Each leg of a boat's instrument arch needs a footing on the outside of a 10 mm plastic stern, port and starboard, 200 a year. Take the leg's axis as datum: a threaded stud of 24 mm, with a flat on its upper side 10 mm from its axis, passes through here into the stern, and the flat must set the leg's lean of 12.5° inboard. An electrical socket with an M16 × 1.5 thread sits 142 mm inboard and 35 mm up. The stern's edge is 29 mm above the datum, rising inboard at 21°, and 30 mm below it, falling inboard at 15°; outboard there are 58 mm. Waves on the arch bring 26 N·m to each leg. Sea spray is constant.

The leg would work loose in bare plastic, so the plate spreads its 26 N·m over the stern and keeps it from turning. 6061-T6 plate of 4.76 mm is thick enough to tap, and a laser cuts outline and keyed hole in one go.

- **Key:** the 24.3 mm hole has a flat 10.05 mm from its centre, turned by 12.5°. The stud fits only one way round, so the arch's cross holes line up.
- **Outline:** a tapered plate 236 mm long, 32 mm high outboard and 135 mm inboard, which stays inside the stern's edges.
- **Screws:** three M6, two of them 86 mm apart at the deep inboard end.
- **Socket:** its M16 × 1.5 thread is tapped straight into the plate.

Flat and tapped right through, the same piece turned over serves the other side. It is anodised.

CAD program (build123d, mm):

```python
"""Wing plate, as it lies on the port side: x runs outboard from the boat's centreline, y up from the bottom of the lowered keel. The leg's axis is at (LEG_X, LEG_Z)."""

from collections import namedtuple
from build123d import *

WING_PLATE, WING_PLATE_T = ((248, 1025), (484, 1049), (484, 1081), (248, 1160)), 4.76
WING_SCREWS, WING_SOCKET = ((268, 1046), (268, 1132), (400, 1076)), (310, 1104)
LEG_X = 452
LEG_Z = 1069
LEG_LEAN = 12.5
SPIGOT_FLAT = 10  # on the stud, from its axis: it sets the cross hole's angle in the wing plate
X, Y, Z = Vector(1, 0, 0), Vector(0, 1, 0), Vector(0, 0, 1)


def at(x=0.0, y=0.0, z=0.0, up=Z, along=None):
    """A place whose z axis is up, and whose x axis is as near along as it can be."""
    up = Vector(up).normalized()
    along = Vector(along) if along is not None else Y if abs(up.X) > 0.9 else X
    return Location(Plane((x, y, z), along - up * along.dot(up), up))


def section(*points):
    """Half the section of a round piece, from (r, z)."""
    return Face(Wire.make_polygon([(r, 0, z) for r, z in points]))


def outline(points, radius=0.0):
    face = Face(Wire.make_polygon([(x, y, 0) for x, y in points]))
    face = face if face.normal_at().Z > 0 else -face
    return face.fillet_2d(radius, face.vertices()) if radius else face


Bore = namedtuple("Bore", "place d depth tap thread pitch sink flat ream", defaults=(0, 0, 0, 0, False, False))
COARSE = {3: 0.5, 4: 0.7, 5: 0.8, 6: 1, 8: 1.25, 10: 1.5}


def tapped(places, size, thread, pitch=None):
    pitch = pitch or COARSE[size]
    return [Bore(place, round(size - pitch, 1), thread + 3 * pitch, size, thread, pitch) for place in places]


def cutters(bores, above=2.0):
    """What the holes take out of a piece."""
    out = []
    for b in bores:
        r, mouth = b.d / 2, (b.tap or b.d) / 2
        top = [(b.sink / 2, above), (b.sink / 2, 0), (mouth, mouth - b.sink / 2)] if b.sink else [(mouth, above)]
        step = [(mouth, -b.thread), (r, -b.thread)] if b.tap else []
        out.append(b.place * Solid.revolve(section((0, above), *top, *step, (r, -b.depth), (0, -b.depth - (0 if b.flat else 0.3 * b.d))), 360, Axis.Z))
    return out


WING_PLATE_HOLES = tapped([at(*WING_SOCKET, WING_PLATE_T)], 16, 8, 1.5)


def flat_piece(face, thickness, holes=(), bores=()):
    """A plate with round cut-outs, each (x, y, diameter), and drilled holes."""
    with BuildPart() as plate:
        with BuildSketch():
            add(face)
            for x, y, d in holes:
                with Locations((x, y)):
                    Circle(d / 2, mode=Mode.SUBTRACT)
        extrude(amount=thickness)
        if bores:
            add(cutters(bores), mode=Mode.SUBTRACT)
    return plate.part


def wing_plate_blank():
    with BuildSketch() as keyed:
        Circle(12.15)
        with Locations((0, SPIGOT_FLAT + 0.05)):
            Rectangle(30, 5, align=(Align.CENTER, Align.MIN), mode=Mode.SUBTRACT)
    with BuildSketch() as shape:
        add(outline(WING_PLATE, 6))
        add(Pos(LEG_X, LEG_Z) * Rot(0, 0, LEG_LEAN) * keyed.sketch, mode=Mode.SUBTRACT)
    return flat_piece(shape.sketch, WING_PLATE_T, [(x, z, 6.6) for x, z in WING_SCREWS])


with BuildPart() as plate:
    add(wing_plate_blank())
    add(cutters(WING_PLATE_HOLES), mode=Mode.SUBTRACT)

result = plate.part
```
